Each side of a tracker drive needs a piece that joins its hub to a square torque tube: 10,000 a year. Take the hub's face as z = 0, outward positive, and angles from straight down.

The hub is 190 across with a bore of 140. It has eight M14 threads on a 165 circle, ±12° about each quarter, for M14 × 45 screws on 2.5 mm washers. Six 14 mm pins stand 10.5 mm out of it on a 163 circle, at ±34°, ±56° and ±135°.

The tube is 120.4 to 120.8 mm square inside. Each face has two 11 mm holes, 58 mm apart and 40 mm from the tube's end. That end must stop no more than 35 mm from the hub.

One piece carries 4.4 kN·m in service and 28 kN·m in a storm without breaking, plus 60 kN across the tube at its bolts. It stands in the rain, and the hub's bore must drain.

A hollow square on a round flange is a natural cored casting, and ductile iron yields before it breaks. The flange is then turned, the square milled and the holes drilled; paint protects it.

The square is 120 mm over its lands, with a groove 3.5 mm deep down each face, so the tube bears beside the corners. The wall is 6 mm, and 5.5 under the grooves. There 28 kN·m gives about 200 MPa of shear, at or past yield, depending on the grade, but short of breaking.

The flange is 14 mm thick with a pilot of 139.84 × 8. The pin holes are blind, 11 mm deep from the back, because two of them lie behind the corners of the square and the other four reach under its collars. Collars 3 mm high on the four corners stop the tube 29 mm from the hub. That puts the cross holes at z = 69 and leaves 90 mm of square in the tube. A slot 8 wide and 3 deep at the bottom of the flange drains the hub.

The part in build123d (millimetres):

```python
"""Adapter."""

import math
from build123d import *

HUB_BORE = 140
HUB_SCREW_R = 82.5
HUB_SCREW_ANGLE = 12
HUB_PIN, HUB_PIN_R, HUB_PIN_ANGLES = (14, 28), 81.5, (34, 56, 135)  # six spring pins a side take the torque; they fit one way only
HUB_PIN_DEPTH = 17.5
ZERO_MARK = (4, 1)  # a drilled spot at the top of hub and adapters
SQUARE, SQUARE_CORNER, SQUARE_WALL = 120, 8, 6  # for a close-tolerance roll-formed torque tube, 120.4 +0.4 inside, which its bolts draw onto the lands
ADAPTER_L, FLANGE_D, FLANGE_T = 119, 190, 14
COLLAR, COLLAR_L, COLLAR_GAP = 3, 15, 52  # raised on the four corners; the tube stops on it
FLUTE_FLOOR, FLUTE_DEPTH, FLUTE_R = 12, 3.5, 10.5  # the groove down each face
CROSS_D, CROSS_APART, CROSS_FROM_END = 11, 58, 50
ADAPTER_PILOT, ADAPTER_THROAT, ADAPTER_BLEND = 8, 126, 3
DRAIN = (8, 3)  # wide, deep: lets rain out of the hub at the bottom of each flange
UP = (Align.CENTER, Align.CENTER, Align.MIN)
DOWN = (Align.CENTER, Align.CENTER, Align.MAX)


def polar(r, degrees):
    return r * math.cos(math.radians(degrees)), r * math.sin(math.radians(degrees))


def outline(*corners):
    """A closed sketch through corners (u, v) or (u, v, fillet radius)."""
    points = [c[:2] for c in corners]
    turn = sum(a[0] * b[1] - b[0] * a[1] for a, b in zip(points, points[1:] + points[:1]))
    with BuildSketch(mode=Mode.PRIVATE) as sketch:
        Polygon(*(points if turn > 0 else points[::-1]), align=None)
        for c in corners:
            if len(c) > 2:
                fillet(sketch.vertices().sort_by_distance((c[0], c[1], 0))[0], c[2])
    return sketch.sketch


def section(corners):
    """The half section (r, z) of a round piece, ready to revolve about z."""
    return Plane.XZ * outline(*corners)


def hollow_edges(part, keep=lambda middle: True):
    """The sharp inside corners of a solid whose middle passes the test."""
    faces = {}
    for face in part.faces():
        for edge in face.edges():
            faces.setdefault(edge, []).append(face)
    found = []
    for edge, pair in faces.items():
        if len(pair) == 2 and edge.length > 0.01 and keep(edge @ 0.5):
            one, other = (f.normal_at(edge @ 0.5) for f in pair)
            if one.get_angle(other) > 3 and part.is_inside(edge @ 0.5 + (one - other).normalized() * 0.2):
                found.append(edge)
    return found


HUB_HOLES = [polar(HUB_SCREW_R, 90 * k + side * HUB_SCREW_ANGLE) for k in range(4) for side in (-1, 1)]
HUB_PINS = [polar(HUB_PIN_R, side * angle) for angle in HUB_PIN_ANGLES for side in (-1, 1)]
CROSS_Z, ZERO_MARK_R = ADAPTER_L - CROSS_FROM_END, FLANGE_D / 2 - 6
ADAPTER_PIN_DEPTH = HUB_PIN[1] - HUB_PIN_DEPTH + 0.5


def square_outline(half, corner, depth=FLUTE_DEPTH, flute=FLUTE_R):
    """The square with a shallow groove down the middle of each face."""
    with BuildSketch(mode=Mode.PRIVATE) as square:
        RectangleRounded(2 * half, 2 * half, corner)
        with PolarLocations(half - depth + flute, 4):
            SlotCenterToCenter(FLUTE_FLOOR, 2 * flute, rotation=90, mode=Mode.SUBTRACT)
    return square.sketch


def collar_outline(grow=0):
    """The square with its four corners raised."""
    with BuildSketch(mode=Mode.PRIVATE) as collar:
        RectangleRounded(SQUARE + 2 * (COLLAR + grow), SQUARE + 2 * (COLLAR + grow), SQUARE_CORNER + COLLAR + grow)
        for floor, wide in ((0, COLLAR_GAP), (FLUTE_DEPTH, FLUTE_FLOOR)):
            with PolarLocations(SQUARE / 2 + grow - floor + FLUTE_R, 4):
                SlotCenterToCenter(wide, 2 * FLUTE_R, rotation=90, mode=Mode.SUBTRACT)
    return collar.sketch


def adapter_hollow():
    return square_outline(SQUARE / 2 - SQUARE_WALL, 4, FLUTE_DEPTH - 0.5, FLUTE_R + SQUARE_WALL)


def adapter_core(beyond=0):
    with BuildPart(mode=Mode.PRIVATE) as core:
        extrude(Pos(0, 0, -ADAPTER_PILOT - beyond) * adapter_hollow(), ADAPTER_L + ADAPTER_PILOT + 2 * beyond)
        revolve(section([(ADAPTER_THROAT / 2, -ADAPTER_PILOT - beyond), (SQUARE, -ADAPTER_PILOT - beyond), (SQUARE, FLANGE_T + 4), (ADAPTER_THROAT / 2 + 16, FLANGE_T + 4), (ADAPTER_THROAT / 2, 4)]), Axis.Z, mode=Mode.SUBTRACT)
    return core.part


ADAPTER_PILOT_R = HUB_BORE / 2 - 0.08
ADAPTER_SECTION = [(ADAPTER_PILOT_R - 1, -ADAPTER_PILOT), (ADAPTER_PILOT_R, 1 - ADAPTER_PILOT), (ADAPTER_PILOT_R, 0), (FLANGE_D / 2 - 0.5, 0), (FLANGE_D / 2, 0.5), (FLANGE_D / 2, FLANGE_T)]

with BuildPart() as adapter:
    revolve(section([(0, -ADAPTER_PILOT), *ADAPTER_SECTION, (0, FLANGE_T)]), Axis.Z)
    extrude(Pos(0, 0, FLANGE_T) * collar_outline(), COLLAR_L)
    fillet(hollow_edges(adapter.part, lambda p: abs(p.Z - FLANGE_T) < 0.1), ADAPTER_BLEND)
    extrude(Pos(0, 0, FLANGE_T + COLLAR_L) * square_outline(SQUARE / 2, SQUARE_CORNER), ADAPTER_L - FLANGE_T - COLLAR_L)
    chamfer(adapter.faces().sort_by(Axis.Z)[-1].edges(), 1)
    add(adapter_core(1), mode=Mode.SUBTRACT)
    with Locations(*[(u, v, FLANGE_T) for u, v in HUB_HOLES]):
        Hole(15 / 2, FLANGE_T + 1)
    with Locations(*HUB_PINS):
        Cylinder(HUB_PIN[0] / 2, ADAPTER_PIN_DEPTH, align=UP, mode=Mode.SUBTRACT)
    with Locations((FLANGE_D / 2 - 20, 0, DRAIN[1])):
        Box(50, DRAIN[0], ADAPTER_PILOT + DRAIN[1], align=DOWN, mode=Mode.SUBTRACT)
    for turn in (0, 90):
        with Locations(*[Rot(0, 0, turn) * Pos(side * CROSS_APART / 2, 0, CROSS_Z) * Rot(90, 0, 0) for side in (-1, 1)]):
            Cylinder(CROSS_D / 2, SQUARE + 2, mode=Mode.SUBTRACT)
    with Locations((-ZERO_MARK_R, 0, FLANGE_T)):
        Hole(ZERO_MARK[0] / 2, ZERO_MARK[1])

result = adapter.part
```
